Crews carry a pole breaker by a bar frame on each side of its tank. The frame's two level arms each need a diagonal support from below.

- Datum: the axis of an M10 bolt in a boss on the tank, which holds the support's lower end.
- The arm is a mild steel bar, 22 mm high and 4.76 mm thick. Its centre line lies 140 mm above the datum, and it is bolted to the tank straight above it.
- The support meets the arm 77 mm outboard of the datum. The boss's flat and the arm's outer face lie in one plane.
- The tank wall is 23 mm inboard of the datum.
- Load: hands lift 123 mm outboard. The breaker weighs up to 160 kg, shared by four arms, so 392 N each.
- Used outdoors, and gripped near by.
- Four per breaker, 6,000 a year.

Since boss and arm share one plane, a flat strip does the job without a bend. It is cut by laser from 4.76 mm mild steel, bolted at the foot and welded to the arm, then coated with the frame.

The two ends lie √(77² + 140²) = 160 mm apart. About the arm's upper bolt the lift makes 392 N × 0.123 m = 48 N m. The brace works 67 mm from that bolt, so it is pulled with about 710 N. Beside its 11 mm hole, the 22 mm strip keeps 11 × 4.76 = 52 mm², which gives 14 MPa.

The top end runs 4 mm past the arm's centre line. Its highest corner then stays 3 mm below the arm's upper edge, which leaves a ledge for the weld and nothing proud for the hands. The lower end is rounded to 10 mm and keeps over 10 mm from the tank.

CAD program (FreeCAD, mm):

```python
"""Frame brace, drawn lying along x. The datum, the lower bolt's axis, is z; in place, x rises outboard at 61 degrees from level."""

import FreeCAD as App
import Part
from FreeCAD import Vector

PL5 = 4.76
CLEAR = {3: 3.4, 4: 4.5, 5: 5.5, 6: 6.6, 8: 9, 10: 11, 12: 13.5}
FRAME_Z = 443
FLAT_W = 22
FRAME_BOLT_X, BRACE_Z, BRACE_TOP_X = 258, 303, 335


def upright_edges(shape, x):
    """The edges through the plate's thickness at x."""
    return [e for e in shape.Edges
            if abs(e.Length - PL5) < 1e-4 and abs(e.CenterOfMass.x - x) < 1e-4]


BRACE_RUN = Vector(BRACE_TOP_X - FRAME_BOLT_X, FRAME_Z - BRACE_Z, 0)

x0, x1 = -13, BRACE_RUN.Length + 4
brace = Part.makeBox(x1 - x0, FLAT_W, PL5, Vector(x0, -FLAT_W / 2, 0))
brace = brace.makeFillet(10, upright_edges(brace, x0))
brace = brace.makeFillet(3, upright_edges(brace, x1))
brace = brace.cut(Part.makeCylinder(CLEAR[10] / 2, PL5 + 2, Vector(0, 0, -1)))

result = brace
Part.show(result)
```
